The solenoid of a breaker pole needs a magnetic return path round its coil. From the coil's vertical axis, the coil measures 14.7 mm across and 20.7 mm long on a tube of 9.5 mm, which runs out through the top end; an 8.3 mm plunger moves in the tube and is pulled with about 13 N. A fixed core with a 9.2 mm flange stands on the path's lower end, and a 2 mm push rod passes down through it. The axis lies 4 mm left of the pole's mid-plane, with housing walls 11.7 mm to each side of that plane. Live copper stands 7.35 mm behind the axis, and the housing's front wall 10.3 mm before it; the flange of a blanking piece in that wall reaches to 9.8 mm from the axis. Yearly quantity: 180,000, for dry cabinets down to -25 °C.

The path must close round the coil and still let it go in from the side, so the yoke is a U of 2 mm DC01 strip, bent twice and zinc-plated. The inside height of 21.5 mm leaves the coil 0.4 mm at each end.

A pull of 13 N on the plunger's 54 mm² means about 0.8 T. The yoke is 23.2 mm wide, so its 46 mm² carries that flux at about 0.9 T, well below saturation.

The bends have an inside radius of 1 mm, which keeps the upright close: it clears the coil by 0.35 mm. The legs stop 0.45 mm short of the live copper.

The lower hole is 2.6 mm, for the rod only, so the core's flange has iron under it. The upper one is 9.7 mm for the tube. It starts 1.85 mm from the bend and would be pulled oval, so it is drilled after bending.

CAD program (build123d, mm):

```python
"""Yoke, in its place in the pole: x = 0 is the pole's mid-plane, y = 0 the housing's front face, z points up; the coil's axis is at x = -4, y = 12.3."""

from build123d import *

PLAY = 0.1
INNER = 11.7
EDGE = INNER - PLAY
MAIN_X = -4
COIL_Y = 12.3
YOKE_T, YOKE_BEND, YOKE_FLOOR, YOKE_ROOF, YOKE_Y = 2, 0.5, 72.2, 93.7, (3.6, 19.2)
YOKE = [*[(y, YOKE_FLOOR - YOKE_T / 2) for y in YOKE_Y[::-1]], *[(y, YOKE_ROOF + YOKE_T / 2) for y in YOKE_Y]]
TUBE_D = 9.5
ROD_D = 2
YOKE_HOLES = (ROD_D + 0.6, TUBE_D + 0.2)


def side(x=0):
    return Plane.YZ.offset(x)


def band(line, thickness, bend=1):
    """The edge of a strip along a centre line, bent with an inside radius of bend x thickness."""
    with BuildSketch() as edge:
        with BuildLine():
            FilletPolyline(*line, radius=(bend + 0.5) * thickness) if len(line) > 2 else Line(*line)
        trace(line_width=thickness)
    return edge.sketch


def strip(line, thickness, x0, x1, bend=1):
    with BuildPart() as part:
        with BuildSketch(side(x0)):
            add(band(line, thickness, bend))
        extrude(amount=x1 - x0)
    return part.part


with BuildPart() as yoke:
    add(strip(YOKE, YOKE_T, -EDGE, EDGE, YOKE_BEND))
    for z, d in zip((YOKE_FLOOR, YOKE_ROOF), YOKE_HOLES):
        with Locations((MAIN_X, COIL_Y, z)):
            Cylinder(d / 2, 3 * YOKE_T, mode=Mode.SUBTRACT)

result = yoke.part
```
